This is the threaded core of a ball grip on a hand press. It connects the plastic ball to the end of a steel spoke. The datum is the spoke's end shoulder, with distances measured outward into the ball.

- Spoke: 16 mm shoulder at 0, with an M10 stud 15 mm long. The core must tighten against the shoulder, not on the stud's end.
- Ball: bakelite, 48 mm in diameter, centred at 22.5 mm, with a 16.7 mm flat at 0. It is moulded under pressure round the core, which stands on a threaded pin in the mould. No compound may get into the thread.
- Room: at most 15 mm across at the flat and 36 mm deep.
- Load: a 250 N hand pull at the ball's centre, in any direction, must not loosen or bend it.
- Production: 6,000 a year, for indoor use.

Free-cutting brass C360 turns and taps quickly, and the 14 mm outside is the bar's own size, so only the ends, waist and threaded hole are cut.

The M10 thread is 18 mm deep for a 15 mm stud, so the spoke's shoulder meets the core before the stud runs out of thread. The hole is drilled 22 mm deep to give the tap room. It stays blind: about 3.4 mm of brass remains beyond the drill point and keeps moulding compound out.

A waist 12 mm in diameter and 4 mm wide, starting 12 mm in, fills with bakelite and stops the ball pulling off. It leaves only 1 mm of brass outside the thread, so it is the section to check. A 250 N side pull acts 10.5 mm beyond the waist's near edge: 250 × 10.5 / 88 mm³ = 30 MPa, low for brass.

The outside is plain and round, so only the moulding's grip resists twisting. That needs a torque test.

The part in FreeCAD (millimetres):

```python
"""Knob insert."""

import FreeCAD as App
import Part
from FreeCAD import Vector
from math import radians, tan

TAP_DRILL = {4: 3.3, 6: 5, 8: 6.8, 10: 8.5, 12: 10.8, 20: 17.5}
KNOB_THREAD = 10
INSERT_D = 14
INSERT_L = 28
INSERT_TAP = (18, 22)
WAIST_D, WAIST_AT, WAIST_W = 12, 12, 4  # anchors the insert


def point(d):
    """The length of a 118 degree drill's point."""
    return d / 2 * tan(radians(31))


def tapped(d, thread, depth):
    """The room of a blind tapped hole, from z = 0 upward."""
    core = TAP_DRILL[d]
    room = Part.makeCylinder(d / 2, thread)
    drilled = Part.makeCylinder(core / 2, depth - thread, Vector(0, 0, thread))
    tip = Part.makeCone(core / 2, 0, point(core), Vector(0, 0, depth))
    return room.multiFuse([drilled, tip]).removeSplitter()


def insert_outside():
    r, waist = INSERT_D / 2, WAIST_D / 2
    top = WAIST_AT + WAIST_W
    lower = Part.makeCylinder(r, WAIST_AT)
    middle = Part.makeCylinder(waist, WAIST_W, Vector(0, 0, WAIST_AT))
    upper = Part.makeCylinder(r, INSERT_L - top, Vector(0, 0, top))
    return lower.multiFuse([middle, upper]).removeSplitter()


result = insert_outside().cut(tapped(KNOB_THREAD, *INSERT_TAP)).removeSplitter()
Part.show(result)
```
